Please design the rigid internal gear of a harmonic reducer, 3,000 a year. It sits between a bearing ring and a cover and drives the output at up to 284 N m. Datum z = 0 is its seat on the bearing ring, cover at +z.

- Mating gear: 200 teeth, hobbed at module 0.3, tip radius 31.925 mm when round, teeth from z = -2.3 to 8.7. At z = 3.5 a cam springs it out 0.24 mm on one axis and in as far on the other. Its barrel cones, so this grows evenly from 0.185 mm at the teeth's rear end to 0.29 mm at their front. The ratio needs 202 teeth here.
- Backlash: 30 arcseconds at most.
- The bearing ring has a 68 mm centring bore, 3.5 mm deep. Its mouth is opened to 71 mm, 0.8 mm deep, for a 68 × 1 O-ring that seals on your seat.
- The cover centres on your outside with an 85 mm bore and seals with a 68 × 1 O-ring.
- On a 77 mm circle pass sixteen M4 bolts (from 11.25°, 22.5° pitch), M3 screws at 45°, 135°, 225° and 315°, and 3 mm dowels at 90° and 270°.

It runs in grease.

Tooth shape decides this part. Each gap follows the path swept by the sprung gear's tooth, with 0.003 mm of backlash added: 0.003 / 31.8 rad is about 19 arcseconds. The tip radius is 31.795 mm, so at z = 3.5 teeth mesh 0.37 mm deep on the long axis and clear by 0.11 mm on the short one. At their rear end, where they are sprung least, they still clear by 0.055 mm.

The teeth run straight through, 12 mm long with their end chamfers, so one broach can cut all 202 and they cover the mating teeth at both ends. Pearlitic ductile iron broaches well and wears well in grease. It comes as continuously cast tube, which wastes little metal in turning.

The body is 9 mm thick, with a 3 mm pilot that enters the bearing ring. Pilot and outside are 0.01 mm under their bores and are ground with the tooth bore in one holding, so all three share an axis. The dowels have 3.2 mm slip holes and only set the angle. An O-ring groove 0.8 mm deep in the front face lies inside the bolts. The rear O-ring has its room in the bearing ring, so the seat stays plain. The finished ring is blackened.

The part in build123d (millimetres):

```python
"""Circular spline. The rigid ring with 202 inner teeth, centred in the inner ring by its pilot. z = 0 is its seat on that ring."""

from functools import cache
from math import acos, atan2, cos, hypot, pi, radians, sin, tan
from build123d import *

PILOT_PLAY = 0.01  # comes off the shaft of each pilot
EDGE = 0.5  # chamfer of outside edges and lead-ins
BREAK = 0.3  # chamfer of small edges and hole mouths
POINT = 118  # drill point
BOLT_HOLE_D = 4.5
OUTPUT_PCD, OUTPUT_BOLTS = 77, 16
SCREW_HOLE_D = 3.4
COVER_SCREWS, COVER_SCREW_ANGLE = 4, 45
DOWELS = 2
DOWEL_ANGLE = 90
DOWEL_SLIP_D = 3.2
SMALL_RING, SMALL_GROOVE_W, SMALL_GROOVE = (68, 1), 1.5, 0.8
PLATE_T = 4
INNER_W = 21
DIAPHRAGM_GAP = 0.7
FLEX_TEETH, RING_TEETH = 200, 202
MODULE, PRESSURE_ANGLE, SHIFT, TIP_LAND = 0.3, 14.5, 6, 0.2  # the flank slopes 24 degrees at a diameter of 63.5, and the root is wide and round
HOLLOW_R = 1.5  # the first hob's round tip leaves the flank so hollow on its way into the root
CREST_ANGLE, CREST_H = 25, 0.06  # the second hob's: the top of the flank slopes 31 degrees, and lies flat on the circular spline's
LIFT, OVAL_ARC = 0.24, 30  # the cam's curve is LIFT x cos 2 phi, in tangent arcs of so many degrees
TOOTH_H, MESH_DEPTH = 0.5, 0.37  # of a flexspline tooth, and how deep it is in mesh on the cam's long axis
BALL_GIVE = 0.005  # the flexible bearing's balls yield so much to the flexspline's spring, and the circular spline's gaps are as much shallower
BACKLASH = 0.003  # 19 arcseconds at the output at most; both gears and the wave generator are measured, and put together in matched sets
TIP_RELIEF, TIP_RELIEF_H = 0.01, 0.05  # on the circular spline's teeth, so that loaded teeth run in without a knock
FLEX_BEARING, FLEX_PLAY = (45.2, 61.3, 9), 0.03  # its radial play as sold, which the cam's press fit uses up
RIM_T = 3.3
FLEX_L = 33.7
TOOTH_L = 11
SPLINE_D, SPLINE_T, SPLINE_PILOT_D, SPLINE_PILOT = 85, 9, 68, 3
CAM_SINK = 1
CAM_PRESS = 0.03  # over the flexible bearing's bore; it holds 1200 N, against 360 N of thrust at the momentary torque
RIM_AT = PLATE_T
OUTER_AT = RIM_AT + RIM_T
INNER_AT = OUTER_AT + DIAPHRAGM_GAP
SPLINE_AT = INNER_AT + INNER_W
COVER_AT = SPLINE_AT + SPLINE_T
CAM_AT = COVER_AT - CAM_SINK - FLEX_BEARING[2]
FLEX_ROOT_R = MODULE * (FLEX_TEETH / 2 + SHIFT - 1.25)
FLEX_TIP_R = FLEX_ROOT_R + TOOTH_H
RING_TIP_R = FLEX_TIP_R + LIFT - MESH_DEPTH
CAM_D = FLEX_BEARING[0] + CAM_PRESS  # of the circle that is as long as the cam's oval
FLEX_BORE = CAM_D + FLEX_BEARING[1] - FLEX_BEARING[0] - FLEX_PLAY  # likewise over the bearing, once it is pressed on
NEUTRAL_R = (FLEX_BORE / 2 + FLEX_ROOT_R) / 2  # the layer under the teeth that keeps its length
BALL_LINE = CAM_AT + FLEX_BEARING[2] / 2 - RIM_AT  # from the flexspline's rear face
SMALL_GROOVE_R = (SMALL_RING[0] + SMALL_GROOVE_W) / 2


def ring_of(pcd, count, start=0.0):
    return [(pcd / 2 * cos(radians(start + 360 * k / count)), pcd / 2 * sin(radians(start + 360 * k / count))) for k in range(count)]


OUTPUT_BOLT_XY = ring_of(OUTPUT_PCD, OUTPUT_BOLTS, 180 / OUTPUT_BOLTS)
COVER_SCREW_XY = ring_of(OUTPUT_PCD, COVER_SCREWS, COVER_SCREW_ANGLE)
OUTPUT_DOWEL_XY = ring_of(OUTPUT_PCD, DOWELS, DOWEL_ANGLE)


def section(*corners):
    """Half a section as (radius, z), to revolve about z. A third number chamfers that corner, or rounds it if negative."""
    with BuildSketch() as sketch:
        Polygon(*[corner[:2] for corner in corners], align=None)
        for r, z, size in [corner for corner in corners if len(corner) == 3]:
            vertex = sketch.vertices().sort_by_distance((r, z, 0))[0]
            chamfer(vertex, size) if size > 0 else fillet(vertex, -size)
    return Plane.XZ * sketch.sketch


def bore(d, depth, mouth=0.0, drill_d=None, drilled=None):
    """A hole's solid from z = 0 down: its chamfered mouth, and the drilled end with its point under a thread or reamed length."""
    corners = [(0, 0), (d / 2 + mouth, 0), *([(d / 2, -mouth)] if mouth else []), (d / 2, -depth)]
    if drill_d:
        corners += [(drill_d / 2, -depth), (drill_d / 2, -drilled), (0, -drilled - drill_d / 2 / tan(radians(POINT / 2)))]
    else:
        corners += [(0, -depth)]
    with BuildPart() as hole:
        revolve(section(*corners), Axis.Z)
    return hole.part


def down(z, points):
    """Places for holes that go in from a face that looks toward the cover."""
    return [Location((x, y, z)) for x, y in points]


def face_groove(r, width, z0, z1):
    return section((r - width / 2, z0), (r + width / 2, z0), (r + width / 2, z1), (r - width / 2, z1))


def oval_arcs(r, lift=LIFT):
    """The cam's curve as (centre, radius, start angle) of its arcs: as long as the circle of radius r, and by lift further out on x."""
    half = radians(OVAL_ARC / 2)
    once, thrice = cos(half), sin(2 * half) / 2 / sin(3 * half)
    swing = lift / (once + thrice - 1)
    arcs = []
    for middle in range(0, 360, OVAL_ARC):
        a = radians(middle)
        centre = (swing * (thrice * cos(3 * a) + once * cos(a)), swing * (thrice * sin(3 * a) - once * sin(a)))
        arcs.append((centre, r - swing * cos(2 * a), middle - OVAL_ARC / 2))
    return arcs


def on_oval(r, turn, lift=LIFT):
    """Where the point of the circle at that turn (radians) lies on the oval: x, y, and the angle that the curve faces there."""
    arcs, span = oval_arcs(r, lift), radians(OVAL_ARC)
    along = (r * turn + arcs[0][1] * span / 2) % (2 * pi * r)
    for (x, y), radius, start in arcs:
        if along <= radius * span:
            angle = radians(start) + along / radius
            return x + radius * cos(angle), y + radius * sin(angle), angle
        along -= radius * span


def involute(r, pressure_angle):
    slope = acos(MODULE * FLEX_TEETH / 2 * cos(radians(pressure_angle)) / r)
    return tan(slope) - slope


def half_flank(r):
    """Half the thickness of a flexspline tooth at radius r, as the first hob leaves it."""
    return r * (TIP_LAND / 2 / FLEX_TIP_R + involute(FLEX_TIP_R, PRESSURE_ANGLE) - involute(r, PRESSURE_ANGLE))


def half_crest(r):
    """The same for the second hob, which cuts only the top of the flank."""
    knee = FLEX_TIP_R - CREST_H
    return r * (half_flank(knee) / knee + involute(knee, CREST_ANGLE) - involute(r, CREST_ANGLE))


def half_tooth(r):
    return min(half_flank(r) + (FLEX_TIP_R - CREST_H - r) ** 2 / (2 * HOLLOW_R), half_crest(r))


def tooth_in_gap(turn, z):
    """The flank at height z (from the flexspline's rear face, 25 below the seat) of the tooth that stands by turn from the cam's long axis, as (radius, way from the middle of its gap in the circular spline).
    The barrel cones, so the lift grows evenly from the diaphragm to the mouth."""
    x, y, facing = on_oval(NEUTRAL_R, turn, LIFT * (z - RIM_T) / (BALL_LINE - RIM_T))
    flank = [(r - NEUTRAL_R - BALL_GIVE, half_tooth(r)) for r in (FLEX_TIP_R - CREST_H * k for k in range(7))]
    points = [(x + high * cos(facing) - half * sin(facing), y + high * sin(facing) + half * cos(facing)) for high, half in flank]
    return [(hypot(u, v), hypot(u, v) * (atan2(v, u) - turn * FLEX_TEETH / RING_TEETH)) for u, v in points]


@cache
def ring_gap(points=21):
    """One gap of the circular spline, about +x. Its flank is the envelope of a flexspline tooth on its way in and out, over the tooth's whole length,
    with the backlash and the tip's relief; its round root lies beyond the tooth's reach."""
    lines = []
    for z in (FLEX_L - TOOTH_L * k / 4 for k in range(5)):
        way = [tooth_in_gap(radians(angle), z) for angle in range(91)]
        lines += [line for row in (*way, *zip(*way)) for line in zip(row, row[1:])]
    mouth, reach = RING_TIP_R - TIP_RELIEF, max(start[0] for start, _ in lines)
    flank = []
    for r in (reach - (reach - mouth) * k / (points - 1) for k in reversed(range(points))):
        swept = max(w0 + (w1 - w0) * (r - r0) / (r1 - r0) for (r0, w0), (r1, w1) in lines if r1 < r <= r0)
        half = swept + BACKLASH / 2 + TIP_RELIEF * max(1 - (r - RING_TIP_R) / TIP_RELIEF_H, 0) ** 2
        flank.append((r * cos(half / r), r * sin(half / r)))
    return *flank, (reach + MODULE / 5, 0)


def gap_solid(gap, z0, z1, curve=Polyline):
    """One gap of a gear, from z0 to z1."""
    *flank, root = gap
    other = [(x, -y) for x, y in flank]
    with BuildPart() as solid:
        with BuildSketch(Plane.XY.offset(z0)):
            with BuildLine():
                curve(*flank)
                curve(*other)
                Line(flank[0], other[0])
                ThreePointArc(other[-1], root, flank[-1])
            make_face()
        extrude(amount=z1 - z0, dir=(0, 0, 1))
    return solid.part


r, pilot = (SPLINE_D - PILOT_PLAY) / 2, (SPLINE_PILOT_D - PILOT_PLAY) / 2
gap = gap_solid(ring_gap(), -SPLINE_PILOT, SPLINE_T, Spline)
with BuildPart() as spline:
    revolve(section((RING_TIP_R, -SPLINE_PILOT, EDGE), (pilot, -SPLINE_PILOT, BREAK), (pilot, 0), (r, 0, BREAK), (r, SPLINE_T, BREAK),
                    (RING_TIP_R, SPLINE_T, EDGE)), Axis.Z)
    revolve(face_groove(SMALL_GROOVE_R, SMALL_GROOVE_W, SPLINE_T - SMALL_GROOVE, SPLINE_T), Axis.Z, mode=Mode.SUBTRACT)
    for points, d in ((OUTPUT_BOLT_XY, BOLT_HOLE_D), (COVER_SCREW_XY, SCREW_HOLE_D)):
        with Locations(*down(SPLINE_T, points)):
            Hole(d / 2, SPLINE_T)
    with Locations(*down(SPLINE_T, OUTPUT_DOWEL_XY)):
        add(bore(DOWEL_SLIP_D, SPLINE_T, BREAK), mode=Mode.SUBTRACT)
    with PolarLocations(0, RING_TEETH):
        add(gap, mode=Mode.SUBTRACT)

result = spline.part
```
